Air at up to 0.7 MPa drives this piston 6 mm each way in a 40 mm cylinder, 60 times a minute, with up to 880 N of thrust. Heights run from the cylinder housing's rear face, with the piston back, in mm: an end cap's face is at 7.8 and the cylinder's floor at 24; air enters round the rear rim at 9.5, where the bore is widened as far as 12; an 11.93 rod ends at 13.5, guided and sealed elsewhere, and is fixed by an M5 button-head screw (head 9.5×2.75) whose seat is at 10.8. It must carry a 35.5×2.5 O-ring, a split magnet ring 39.4×30×3 for outside switches, a 6×1 O-ring sealing the rod's end, and a 20×11.5×1.5 bumper that meets the floor; 1,200 are made a year.

A light piston is easier to stop 120 times a minute, so it is turned from 7075-T6 and anodised. Rim, grooves and rod seat are cut in one chucking, which keeps them concentric.

The rod does the guiding, so the rim is 39.7 mm and stays 0.15 mm clear of the bore all round. The seal sits in front and the magnet behind: the seal's groove begins at height 13.4, past the widened bore. Its 35.6 mm floor squeezes the 2.5 mm cord by 12%.

A boss 16 mm across and 0.5 mm high meets the cap, leaving a gap in which the air can spread. The screw's head lies 0.25 mm below the boss's face.

In front, a 1 mm recess leaves the bumper 0.5 mm proud. With a body 9.2 mm long, that gives exactly 6 mm to the floor. The small O-ring's seat is 0.75 mm deep, a squeeze of 25%.

The model, in FreeCAD:

```python
"""Piston. z = 0 is the rear face; the stop boss stands below it."""

import FreeCAD as App
import Part
from FreeCAD import Vector

EDGE = 0.3
BORE = 40
SEAT_Z = 8
RING_Z = 2
RING_GROOVE_WIDTH = 1.95
ROD_BORE = 12
ROD_Z = 13.5
RING_THICKNESS = 1.75
CAP_LENGTH = SEAT_Z - RING_Z - RING_GROOVE_WIDTH  # pushed onto its shoulder in the housing, the end cap leaves its retaining ring's whole groove free
CAP_Z = RING_Z + RING_THICKNESS  # at work, air and piston keep the end cap back on its retaining ring
PISTON_D = BORE - 0.3  # carried by the rod and its seal, clear of the bore
PISTON_LENGTH = 9.2
BOSS_D, BOSS_HEIGHT = 16, 0.5
PISTON_Z = CAP_Z + CAP_LENGTH + BOSS_HEIGHT
LAND = 1
SEAL_GROOVE_D, SEAL_GROOVE_WIDTH = 35.6, 3.1
MAGNET_BORE = 30
MAGNET_GROOVE_WIDTH = 3.1
BOLT_HOLE, BOLT_POCKET_D, BOLT_Z = 5.5, 10.2, 10.8
GASKET_SEAT_D, GASKET_SEAT_DEPTH = 8.2, 0.75
BUMPER_SEAT_D, BUMPER_SEAT_DEPTH = 20.5, 1


def cylinder(diameter, bottom, top):
    return Part.makeCylinder(diameter / 2, top - bottom, Vector(0, 0, bottom))


rod_seat, bolt_seat, bumper_seat = ROD_Z - PISTON_Z, BOLT_Z - PISTON_Z, PISTON_LENGTH - BUMPER_SEAT_DEPTH
piston = cylinder(PISTON_D, 0, PISTON_LENGTH)
piston = piston.makeChamfer(EDGE, [e for e in piston.Edges if isinstance(e.Curve, Part.Circle)])
boss = cylinder(BOSS_D, -BOSS_HEIGHT, 0)
boss = boss.makeChamfer(EDGE, [e for e in boss.Edges if e.BoundBox.ZMax < -BOSS_HEIGHT / 2])
piston = piston.fuse(boss).removeSplitter()

# Grooves for the seal and, behind it, the magnet
seal_z = PISTON_LENGTH - LAND - SEAL_GROOVE_WIDTH
for diameter, bottom, width in ((SEAL_GROOVE_D, seal_z, SEAL_GROOVE_WIDTH), (MAGNET_BORE, LAND, MAGNET_GROOVE_WIDTH)):
    groove = cylinder(2 * BORE, bottom, bottom + width).cut(cylinder(diameter, bottom, bottom + width))
    piston = piston.cut(groove)

# Seats for the screw's head, the gasket, the rod and the bumper
for seat in (
    cylinder(BOLT_HOLE, -BOSS_HEIGHT, PISTON_LENGTH),
    cylinder(BOLT_POCKET_D, -BOSS_HEIGHT, bolt_seat),
    cylinder(GASKET_SEAT_D, rod_seat - GASKET_SEAT_DEPTH, PISTON_LENGTH),
    cylinder(ROD_BORE, rod_seat, PISTON_LENGTH),
    cylinder(BUMPER_SEAT_D, bumper_seat, PISTON_LENGTH),
    Part.makeCone(ROD_BORE / 2, ROD_BORE / 2 + EDGE, EDGE, Vector(0, 0, bumper_seat - EDGE)),
):
    piston = piston.cut(seat)

result = piston.removeSplitter()
Part.show(result)
```
